Aluminium foil lies across a 3.4 mm wide, 4 mm deep groove in a plastic rail, and this part is drawn along the groove to slice it, equally well in both directions, for 10,000 cuts in a kitchen. It sits on a 4 mm peg in a pocket 16.4 mm wide that reaches 8.2 mm behind the peg's centre, with 0.5 mm of height under a retaining shelf; the rail's face is 5.3 mm ahead of that centre, and a plastic keel, 7 to 8.4 mm ahead, runs in the groove on the part's flat side and must stay foremost. Yearly need: 100,000.

Cutting both ways calls for two edges, mirrored about the middle. Each slopes at 30° to the travel, so the foil is drawn against the groove's lip and sliced instead of torn.

The tip lies 8 mm ahead of the peg: 2.7 mm into the groove, and 0.4 mm short of the keel's front, so that the keel touches the wall first. Each edge starts 4 mm ahead of the peg's centre, 1.3 mm outside the rail's face, so ground steel always crosses the lip. The tip is blunted to 2 mm wide.

I stamp the blank from 0.4 mm stainless 420, which fits the 0.5 mm height and can be hardened to about 54 HRC. The 4.2 mm hole is punched before hardening. The edges are ground on one side only, to 30°, because foil soon dulls a keener edge; the flat side rests on the keel.

The model, in CadQuery:

```python
"""Foil blade. Foil would soon dull a keen edge, so its bevel is stouter."""

from math import cos, radians, sin, tan
import cadquery as cq

BEVEL = 30
PEG_D = 4
BLADE_R, BLADE_T, BLADE_TIP, BLADE_SLOPE = 8, 0.4, 2, 30
BLADE_PLAY = 0.1
BLADE_HOLE, BLADE_APEX = PEG_D + 2 * BLADE_PLAY, BLADE_R + BLADE_TIP / 2 * tan(radians(BLADE_SLOPE))
BLADE_SIDE = [(BLADE_R, -BLADE_R), (BLADE_R, BLADE_APEX - BLADE_R * tan(radians(BLADE_SLOPE))), (BLADE_TIP / 2, BLADE_R)]
BLADE_POINTS = BLADE_SIDE + [(-x, y) for x, y in reversed(BLADE_SIDE)]

part = (
    cq.Workplane("XY")
    .polyline(BLADE_POINTS)
    .close()
    .extrude(BLADE_T)
    .edges("|Z and <Y")
    .fillet(1)
    .faces(">Z")
    .workplane(origin=(0, 0, 0))
    .hole(BLADE_HOLE)
)
for way in (-1, 1):
    bevel = cq.Vector(
        -way * sin(radians(BLADE_SLOPE)) * sin(radians(BEVEL)),
        cos(radians(BLADE_SLOPE)) * sin(radians(BEVEL)),
        cos(radians(BEVEL)),
    )
    waste = cq.Workplane(cq.Plane(origin=(0, BLADE_APEX, 0), normal=bevel)).box(
        5 * BLADE_R, 5 * BLADE_R, BLADE_R, centered=(True, True, False)
    )
    part = part.cut(waste)

result = part
```
